- Rear end of a servo motor's shaft. It carries the brake hub, rear bearing and encoder.
- Datum: the main shaft's rear end face, measured back. That end is 50 mm across, with a blind bore of 28.0 mm, 42 mm deep and vented. Both pieces can be machined together once joined.
- Brake hub: bore 38 mm, from 11 to 41 mm, with a 10 × 8 × 28 key.
- Bearing 30 × 62 × 16: from 72 to 88 mm.
- Encoder: hollow shaft with an 8 mm bore, 10 mm deep, its face at 92 mm; an M4 screw enters from behind through its 5 mm floor.
- The rotor core slides on from the rear. Its 50 mm bore has a tab that reaches in to 22.5 mm from the axis.
- Loads: 107 N m from the brake; 980 N radial at the bearing.
- 5,000 a year.

C45 bar is turned from both ends. A 28.04 mm pin, 40 mm long, is shrunk into the bore, and an 8 mm cross pin locks it 20 mm deep. If the cross pin took all 107 N m, each end would carry 107 / 0.028 = 3.8 kN, or 76 MPa in shear. At the bore's mouth the bearing load bends the pin with 980 N × 80 mm, which is 36 MPa.

The neck is 44 mm across: it stops against the shaft's end, gives the hub a shoulder, and passes the core's tab with 0.5 mm to spare. After it the steps only get smaller, 38, 30 and 8 mm, so everything goes on from the rear. Circlip grooves at 41 and 88 mm hold hub and bearing.

The stub is tapped M4, 10 mm deep. Centre holes at both ends serve turning and grinding; the seats are ground after joining, so that they run true with the main shaft's.

CAD program (CadQuery, mm):

```python
"""Tail shaft. z runs back along the axis; the datum, the main shaft's rear end face, lies at z = 185."""

import math
import cadquery as cq

REAR_BEARING = (30, 62, 16)
REAR_BEARING_AT = 257
COLLAR_D, CORE_SEAT_END_AT, NECK_D, STUB_AT, STUB_D, STUB_END_AT = 56, 185, 44, 277, 8, 286
TAIL_PIN_D = 28
TAIL_PIN_L = 40
CROSS_PIN = (8, 45)
CROSS_PIN_AT = 165
HUB_AT = 196
HUB_L = 30
HUB_BORE = 38
HUB_KEY, HUB_KEY_DEPTH = (10, 8, 28), 5
PITCH = {2.5: 0.45, 3: 0.5, 4: 0.7, 5: 0.8, 8: 1.25, 16: 2}
TAP_DRILL = {2.5: 2.05, 3: 2.5, 4: 3.3, 5: 4.2, 8: 6.8, 16: 14}


def tan(degrees):
    return math.tan(math.radians(degrees))


def revolved(points):
    """A half section of corners (r, z), revolved about the axis."""
    return cq.Workplane("XZ").polyline(points).close().revolve(360, (0, 0), (0, 1))


def drill_depth(d, thread):
    return thread + 3 * PITCH[d]


def tapped(d, thread):
    """A blind tapped hole that runs down from z = 0."""
    r, core, depth = d / 2, TAP_DRILL[d] / 2, drill_depth(d, thread)
    return revolved([(0, 0), (r, 0), (r, -thread), (core, -thread), (core, -depth), (0, -depth - core * tan(20))])


def ring(inside, outside, height):
    """A plain ring that stands on z = 0, by its diameters."""
    return cq.Workplane("XY").circle(outside / 2).circle(inside / 2).extrude(height)


CIRCLIP = {45: (42.5, 1.85, 1.75, 4.7), 38: (36, 1.85, 1.75, 4.2), 30: (28.6, 1.6, 1.5, 3.5)}
HUB_CLIP_AT = HUB_AT + HUB_L
REAR_CLIP_AT = REAR_BEARING_AT + REAR_BEARING[2]
BEARING_FIT = 0.012
TAIL_FIT = 0.04
CODE_THREAD = 10
CODE_CENTRE = 5.5
PIN_FIT = 0.02
TAIL_AT = CORE_SEAT_END_AT - TAIL_PIN_L
TAIL_STEPS = [
    (TAIL_PIN_D + TAIL_FIT, CORE_SEAT_END_AT),
    (NECK_D, HUB_AT),
    (HUB_BORE - 0.02, REAR_BEARING_AT),
    (REAR_BEARING[0] + BEARING_FIT, STUB_AT),
    (STUB_D - 0.01, STUB_END_AT),
]
TAIL_GROOVES = [(HUB_CLIP_AT, HUB_BORE), (REAR_CLIP_AT, 30)]
SHAFT_EDGE = 0.8


def stepped_outline(start, steps):
    """(r, z) from front to back, each step with its lead-in."""
    points, widest = [], steps.index(max(steps))
    for k, (d, end) in enumerate(steps):
        r = d / 2
        points += [(r - SHAFT_EDGE, start), (r, start + SHAFT_EDGE)] if k <= widest else [(r, start)]
        points += [(r, end - SHAFT_EDGE), (r - SHAFT_EDGE, end)] if k >= widest else [(r, end)]
        start = end
    return points


def keyway(floor, z0, z1, width):
    """The room of a keyway that faces -x."""
    plane = cq.Plane(origin=(-floor, 0, (z0 + z1) / 2), xDir=(0, 0, 1), normal=(-1, 0, 0))
    return cq.Workplane(plane).slot2D(z1 - z0, width).extrude(12)


def centre_hole(mouth):
    """60 degrees, down from z = 0."""
    return revolved([(0, 0), (mouth / 2, 0), (0, -mouth / 2 / tan(30))])


tail = revolved([(0, TAIL_AT), *stepped_outline(TAIL_AT, TAIL_STEPS), (0, STUB_END_AT)])
for z, d in TAIL_GROOVES:
    tail = tail.cut(ring(CIRCLIP[d][0], d + 2, CIRCLIP[d][1]).translate((0, 0, z)))

cross_hole = (
    cq.Workplane("XZ", origin=(0, 0, CROSS_PIN_AT))
    .circle((CROSS_PIN[0] - PIN_FIT) / 2)
    .extrude(COLLAR_D / 2, both=True)
)

result = (
    tail
    .cut(keyway(HUB_BORE / 2 - HUB_KEY_DEPTH, HUB_AT + 1, HUB_AT + 1 + HUB_KEY[2], HUB_KEY[0]))
    .cut(tapped(4, CODE_THREAD).translate((0, 0, STUB_END_AT)))
    .cut(centre_hole(CODE_CENTRE).translate((0, 0, STUB_END_AT)))
    .cut(centre_hole(CODE_CENTRE).rotate((0, 0, 0), (1, 0, 0), 180).translate((0, 0, TAIL_AT)))
    .cut(cross_hole)
)
```
